Upper half of a toy cat's body. Millimetres from the level joint; x forward, y left, z up.

- Belly: joint at z 0, x -66 to 75.5, 59 wide; screws from below, meeting this part at (57, ±8, 4), (-21.5, ±21, 0), (-56.5, ±9, 3).
- Leg pivots: along y at x 43 and -38, z 0; thigh seats at y ±30.5 and ±28.5. Diameter 11.4 at 3 inside, 11.7 at 12.8; then a toothed end, radius 11.
- Pivot caps: screws 20 apart, 10.3 inside.
- Spring leaves: 22.6 long, top at z 11.3, 16.6 inside, pushing up 22 N.
- Collar: 40 x 44 at x 50, resting at z 15.5; neck screws x 42.7 and 61.3; cable plug 11.9 x 4.5.
- Tail: 7 mm root at x -52.5; foot at z 24.3, leaning back 31 degrees; fork under z 15, screwed at x -43.5.
- Circuit board: z 10, holes (19.5, -11.5), (-7.5, 11.5).
- Loads: 133 N down on the collar; 90 N on the tail, on the nose (forward, at z 68), on an ear (away from the head) and on a wheel (outward, at z -52).
- 100,000 a year.

Everything this shell carries hangs from one piece, so it is moulded in ABS with 2 mm walls and every boss and rib points down to the joint. The pivots' axes lie in that joint. Their bores are therefore open halves that draw straight out, in the wall and again in a rib 2.2 mm thick.

Beside each rib stand two bosses for the cap's screws. Two pockets back the spring leaf's ends and hold it lengthwise.

The push on the collar lands on a pocket floor only 1.6 mm thick. Two long ribs 9.5 mm deep and three cross ribs 6.5 mm deep carry it out to the walls. They also take the pull of the neck's screws when the nose or an ear is pulled.

Bosses are 4.6 mm across with a 1.85 mm pilot for 2.2 mm screws. A rebate 1.2 mm deep takes the belly's tongue, with gaps at the pivots and the waist band. The 18 mm thigh seats lean 1 degree for draft.

CAD program (CadQuery, mm):

```python
"""Upper shell."""

import math
import cadquery as cq

SEAM_Z = 75  # the torso's level seam runs through all four leg pivots
NECK_X = 52
PIVOT_X = {"front": 43, "rear": -38}
SEAT_Y = {"front": 30.5, "rear": 28.5}  # the torso's round seats for the thighs
TORSO = [(-66, 0), (-58, -19, 19, 20.5, 21), (-44, -27.5, 27.5, 28, 28.5), (-28, -27.5, 27.5, 28, 27.5), (-8, -24.5, 24.5, 25.5, 21.5),
         (10, -25.5, 25.5, 26, 22.5), (30, -29, 29, 28, 26.5), (48, -29.5, 29.5, 28.5, 28.5), (64, -24.5, 24.5, 22, 24), (75.5, 0)]
TORSO_FULL = (2.15, 2.35)
COLLAR_FOOT_X, COLLAR_FOOT = 50, (20, 22)  # the ellipse where it meets the chest, in plan
COLLAR_SEAT = 15.5  # the floor of its pocket
BAND_X, BAND_DEEP, BAND_SLOPE = (-10, -1.5), 1, 1.1  # the waist band's floor; the level seam and the belly's battery door run through it, so the waist is rigid
DRAFT, RIB_DRAFT = 1, 0.7  # degrees
LEAN = math.tan(math.radians(DRAFT))


def span_at(marks, value):
    """Which span between these rising marks holds the value."""
    return sum(mark <= value for mark in marks) - 1


def stations(rows, wall, count=29):
    """Sections (place, middle, half width, below, above) at even turns from tip to tip, on smooth curves through the rows, less a wall."""
    centre, reach = (rows[0][0] + rows[-1][0]) / 2, (rows[-1][0] - rows[0][0]) / 2
    turns = [math.acos((centre - r[0]) / reach) for r in rows[1:-1]]
    keys = [((r[1] + r[2]) / 2, *(v / math.sin(t) for v in ((r[2] - r[1]) / 2, r[3], r[4]))) for r, t in zip(rows[1:-1], turns)]
    turns, keys = [0, *turns, math.pi], [(rows[0][1], *keys[0][1:]), *keys, (rows[-1][1], *keys[-1][1:])]
    steps = [b - a for a, b in zip(turns, turns[1:])]
    rates = [[(v - u) / h for u, v in zip(a, b)] for a, b, h in zip(keys, keys[1:], steps)]
    slopes = [[0] * 4, *([(p * k + q * h) / (h + k) for p, q in zip(a, b)] for a, b, h, k in zip(rates, rates[1:], steps, steps[1:])), [0] * 4]

    def at(turn):
        i = span_at(turns, turn)
        t, h = (turn - turns[i]) / steps[i], steps[i]
        key = [(1 + 2 * t) * (1 - t) ** 2 * a + t * (1 - t) ** 2 * h * p + t * t * (3 - 2 * t) * b + t * t * (t - 1) * h * q for a, b, p, q in zip(keys[i], keys[i + 1], slopes[i], slopes[i + 1])]
        return (centre - reach * math.cos(turn), key[0], *(v * math.sin(turn) for v in key[1:]))

    found = []
    for k in range(count):
        turn = 0.05 + (math.pi - 0.1) * k / (count - 1)
        here, before, after = at(turn), at(turn - 0.01), at(turn + 0.01)
        rise = [math.atan2(b - a, after[0] - before[0]) for a, b in zip(before[2:], after[2:])]
        found.append((here[0] + wall * math.sin(rise[0]), here[1], *(v - wall * math.cos(r) for v, r in zip(here[2:], rise))))
    return found


def arch(x, middle, half, high, full):
    """Half a section, standing on the seam, with draft from the seam on."""
    lean = min(1.5 * LEAN * abs(high), 0.2 * half)
    fine = [cq.Vector(x, middle + half, 0)]
    for k in range(1, 200):
        c, s = math.cos(k * math.pi / 200), math.sin(k * math.pi / 200)
        r = (abs(c) ** full + s ** full) ** (-1 / full)
        fine.append(cq.Vector(x, middle + (half - lean * r * s) * r * c, high * r * s))
    fine.append(cq.Vector(x, middle - half, 0))
    run = [0]
    for a, b in zip(fine, fine[1:]):
        run.append(run[-1] + (b - a).Length)
    spots = [(span_at(run, s := run[-1] * k / 14), s) for k in range(1, 14)]
    points = [fine[0], *(fine[i] + (fine[i + 1] - fine[i]) * ((s - run[i]) / (run[i + 1] - run[i])) for i, s in spots), fine[-1]]
    ways = [cq.Vector(0, -lean, way * high).normalized() * (run[-1] / 14) for way in (1, -1)]
    return cq.Wire.assembleEdges([cq.Edge.makeSpline(points, ways, parameters=list(range(15)), scale=False), cq.Edge.makeLine(fine[-1], fine[0])])


def closed(arches):
    """Lofts arches that stand on z = 0, and closes the loft with a true plane there."""
    faces = sorted(cq.Solid.makeLoft(arches).Faces(), key=lambda f: max(abs(e.positionAt(0.5).z) for e in f.Edges()))
    return cq.Solid.makeSolid(cq.Shell.makeShell([cq.Face.makeFromWires(faces[0].outerWire(), []), *faces[1:]])).fix()


def form(rows, full, side, wall=0.0, count=29):
    """The half of a form that lies above (side 1) or below (-1) its seam, z = 0; with a wall."""
    return closed([arch(x, middle, half, above if side > 0 else -below, full[side > 0]) for x, middle, half, below, above in stations(rows, wall, count)])


def torso_form(side, wall=0.0):
    """Torso pieces have their origin on the seam."""
    return form(TORSO, TORSO_FULL, side, wall, 35)


def collar_ring(grow, z):
    """The collar's foot in plan, made larger by grow, at this height."""
    turns = [k * math.pi / 8 for k in range(16)]
    points = [cq.Vector(COLLAR_FOOT_X + (COLLAR_FOOT[0] + grow) * math.cos(t), (COLLAR_FOOT[1] + grow) * math.sin(t), z) for t in turns]
    return cq.Wire.assembleEdges([cq.Edge.makeSpline(points, periodic=True, parameters=list(range(len(points) + 1)))])


WALL = 2
RIB = 1.3
LIP_H, LIP_STEP = 1, 0.9  # the tongue and rebate along the seams
PILOT = 1.85
CLEAR = 2.5
BOSS = 4.6
FLOOR = 1.6
TORSO_SCREWS = [((x, side * y), z) for x, y, z in ((57, 8, 4), (-21.5, 21, 0), (-56.5, 9, 3)) for side in (1, -1)]
SEAT_D = 18
PIVOT_D = 11.2
PIVOT_KEY = 6
PIVOT_LANDS, PIVOT_RIB, PIVOT_PLAY, PIVOT_FLANGE = (3, 12.8), 2.2, 0.2, 7  # how far inside the seat the wall and the rib end
CAP_W = 5
CAP_SCREWS = 20
END_FLOAT = 0.3
LEAF_T = 0.3
LEAF_SPAN = 20
LEAF_TAB = (1.3, 4)
LEAF_Z = 11  # its underside, above the pivot. It is drawn at rest: a notch lifts its nose 0.65, a crest 1.4
NECK_SCREWS = [(NECK_X + way * 9.3, 0) for way in (-1, 1)]
NECK_SLOT = (14, 6)
NECK_FLOOR_RIBS = (8, 9.5), ((-13.3, -5.3, 13.3), 6.5)  # under the collar's pocket, where and how deep: beside the slot, and across at the screws
TAIL_AT, TAIL_TILT = (-52.5, 99.3), 31
TAIL_SPIGOT = 7
KEEPER_Z = 15
KEEPER_SCREW = 9
BOARD_X = 1
BOARD_Z = 10
BOARD_HOLES, BOARD_RESTS = [(-18.5, -11.5), (8.5, 11.5)], [(-18.5, 11.5), (8.5, -7)]


def solids(shapes):
    """All the solids of some shapes, on one workplane."""
    return cq.Workplane("XY").newObject([solid for shape in shapes for solid in shape.Solids()])


def peg(d, at, tip, root, draft=RIB_DRAFT):
    """A round boss or core pin along z that is d across at its tip and grows toward its root."""
    high = root - tip
    return cq.Solid.makeCone(d / 2, d / 2 + high * math.tan(math.radians(draft)), high, cq.Vector(*at, tip))


def rib(size, at, tip, root, draft=RIB_DRAFT):
    """A rib or pocket along z that has this size at its tip and grows toward its root."""
    grow, way = abs(root - tip) * math.tan(math.radians(draft)), math.copysign(1, root - tip)
    return (
        cq.Workplane(cq.Plane((*at, tip), (1, 0, 0), (0, -way, 0)))
        .wedge(size[0], abs(root - tip), size[1], -grow, -grow, size[0] + grow, size[1] + grow, centered=(True, False, True))
        .val()
    )


def block(x, y, z):
    return cq.Solid.makeBox(abs(x[1] - x[0]), abs(y[1] - y[0]), abs(z[1] - z[0]), cq.Vector(min(x), min(y), min(z)))


def cylinder(d, high, at, x_dir, way):
    return cq.Workplane(cq.Plane(at, x_dir, way)).circle(d / 2).extrude(high).val()


def pilot(at, mouth, end, d=PILOT):
    """A cored hole that is d across at its mouth."""
    return peg(d, at, mouth, end, -RIB_DRAFT)


def boss(at, tip, root, d=BOSS):
    """A boss for a tapping screw, cored down to the wall that it stands on."""
    return peg(d, at, tip, root).cut(pilot(at, tip, root))


def lip():
    """The rebate for the tongue that stands on the lower shell's rim."""
    outer, inner = (cq.Workplane(obj=torso_form(-1, wall)).faces(">Z").wires().val() for wall in (LIP_STEP, WALL + 0.3))
    return cq.Solid.extrudeLinear(outer, [inner], cq.Vector(0, 0, LIP_H + 0.2)).cut(*torso_lip_gaps())


PIVOTS = [(end, side) for end in ("front", "rear") for side in (1, -1)]


def pivot_d(inside):
    """The pivot's diameter, this far inside its seat."""
    return PIVOT_D + 2 * (PIVOT_KEY + inside) * math.tan(math.radians(RIB_DRAFT))


def journals(land, outside):
    """The pivots' bores through the wall (land 0) or the rib (1), to outside their seats."""
    inside = PIVOT_LANDS[land] + 1
    return [cylinder(pivot_d(PIVOT_LANDS[land]) + PIVOT_PLAY, inside + outside, (PIVOT_X[end], side * (SEAT_Y[end] - inside), 0), (1, 0, 0), (0, side, 0))
            for end, side in PIVOTS]


def seats():
    """The thighs' seats, which lean in from the seam for draft."""
    beyond = block((-300, 300), (-300, 300), (0, -300))
    return [cylinder(SEAT_D, 6, (PIVOT_X[end], side * SEAT_Y[end], 0), (1, 0, 0), (0, -side, -LEAN)).cut(beyond) for end, side in PIVOTS]


def flange_at(end, side):
    """The middle of a pivot's toothed sector and of its detent leaf."""
    return PIVOT_X[end], side * (SEAT_Y[end] - PIVOT_LANDS[1] - END_FLOAT - PIVOT_FLANGE / 2)


def cap_at(end, side, way=0):
    """The middle of a pivot's cap, or its front (1) or rear (-1) screw."""
    return PIVOT_X[end] + way * CAP_SCREWS / 2, side * (SEAT_Y[end] - PIVOT_LANDS[1] + CAP_W / 2)


def pivot_bearings():
    """In the upper shell: for each pivot the rib that its sector lies behind, between the bosses for its cap."""
    bores = journals(1, -PIVOT_LANDS[0] - 1)
    bearings = []
    for end, side in PIVOTS:
        bearing = rib((CAP_SCREWS - 2.4, PIVOT_RIB), (PIVOT_X[end], side * (SEAT_Y[end] - PIVOT_LANDS[1] + PIVOT_RIB / 2)), 0, 30)
        bearing = bearing.fuse(*(boss(cap_at(end, side, way), 0, 30) for way in (1, -1))).clean()
        bearings.append(bearing.cut(*bores).clean())
    return bearings


def leaf_rests(end, side):
    """Two pockets that back a detent leaf's ends and hold it lengthwise."""
    x, y = flange_at(end, side)
    long, wide = LEAF_TAB
    pocket = rib((LEAF_SPAN + 2 * long + 0.1, wide + 0.1), (x, y), LEAF_Z + LEAF_T, 0)
    return [rib((2 * long, wide + 3 * RIB), (x + way * (LEAF_SPAN / 2 + long), y + side * RIB / 2), LEAF_Z - 1.8, 30).cut(pocket) for way in (1, -1)]


def torso_lip_gaps():
    spans = [(BAND_X[0] - 2 * BAND_SLOPE, BAND_X[1] + 2 * BAND_SLOPE), *((x - SEAT_D / 2 - 0.5, x + SEAT_D / 2 + 0.5) for x in PIVOT_X.values())]
    return [block(span, (-40, 40), (-1, 3)) for span in spans]


def band(wall=0.0):
    """The recess of the waist band, with its sloping edges; with a wall, what that takes from the room inside."""
    rear, front = BAND_X[0] - wall / 2, BAND_X[1] + wall / 2
    arches = []
    for x, deep in ((rear - BAND_SLOPE, -0.3), (rear, BAND_DEEP), (front, BAND_DEEP), (front + BAND_SLOPE, -0.3)):
        _, middle, wide, _, above = min(stations(TORSO, wall + deep, 281), key=lambda row: abs(row[0] - x))
        arches.append(arch(x, middle, wide, above, TORSO_FULL[1]))
    return block((rear - BAND_SLOPE, front + BAND_SLOPE), (-35, 35), (0, 35)).cut(cq.Solid.makeLoft(arches, True))


def tail_seat():
    tilt = math.radians(TAIL_TILT)
    return cylinder(20, 5, (TAIL_AT[0], 0, TAIL_AT[1] - SEAM_Z), (0, 1, 0), (-math.sin(tilt), 0, math.cos(tilt)))


def upper_recesses(grow=0.0):
    """The collar's pocket and the tail's socket; with grow, the walls round them."""
    pocket = cq.Solid.makeLoft([collar_ring(0.2 + grow, COLLAR_SEAT - grow), collar_ring(0.4 + grow, 35)], True)
    return [pocket, peg(TAIL_SPIGOT + 0.1 + 2 * grow, (TAIL_AT[0], 0), KEEPER_Z, 35)]


def neck_floor_ribs():
    """They carry the pull of the neck's screws and of the chest's out to the walls."""
    (beside, deep), (across, shallow), floor = *NECK_FLOOR_RIBS, COLLAR_SEAT - FLOOR
    screws = [peg(BOSS - 1, at, 0, 30) for at, _ in TORSO_SCREWS]
    along = [rib((2 * COLLAR_FOOT[0] + 4, RIB), (COLLAR_FOOT_X + 2, side * beside), floor - deep, floor + FLOOR / 2).cut(*screws) for side in (1, -1)]
    return along + [rib((RIB, 2 * beside), (NECK_X + x, 0), floor - shallow, floor + FLOOR / 2) for x in across]


room = (
    cq.Workplane(obj=torso_form(1, WALL))
    .cut(solids([band(WALL), *upper_recesses(FLOOR)]))
    .cut(solids([*pivot_bearings(), *neck_floor_ribs(), *(boss(at, z, 30) for at, z in TORSO_SCREWS)]))
    .cut(solids([rest for end, side in PIVOTS for rest in leaf_rests(end, side)]))
    .cut(solids([boss((BOARD_X - x, y), BOARD_Z, 30) for x, y in BOARD_HOLES] + [peg(2.4, (BOARD_X - x, y), BOARD_Z, 30) for x, y in BOARD_RESTS]))
    .cut(solids([boss((TAIL_AT[0] + KEEPER_SCREW, 0), KEEPER_Z, 30)]))
)

# for the neck's screws and wires
neck_holes = (
    cq.Workplane("XY", origin=(0, 0, COLLAR_SEAT))
    .pushPoints(NECK_SCREWS)
    .circle(CLEAR / 2)
    .pushPoints([(NECK_X, 0)])
    .slot2D(*NECK_SLOT, 90)
    .extrude(-FLOOR - 0.5)
)

shell = (
    cq.Workplane(obj=torso_form(1))
    .union(solids(seats()))
    .cut(solids([band()]))
    .cut(solids(room.vals()))
    .cut(solids([lip()]))
    .cut(solids(upper_recesses()))
    .cut(solids([tail_seat()]))
    .cut(solids(journals(0, 1)))
    .cut(neck_holes)
)

result = shell
```
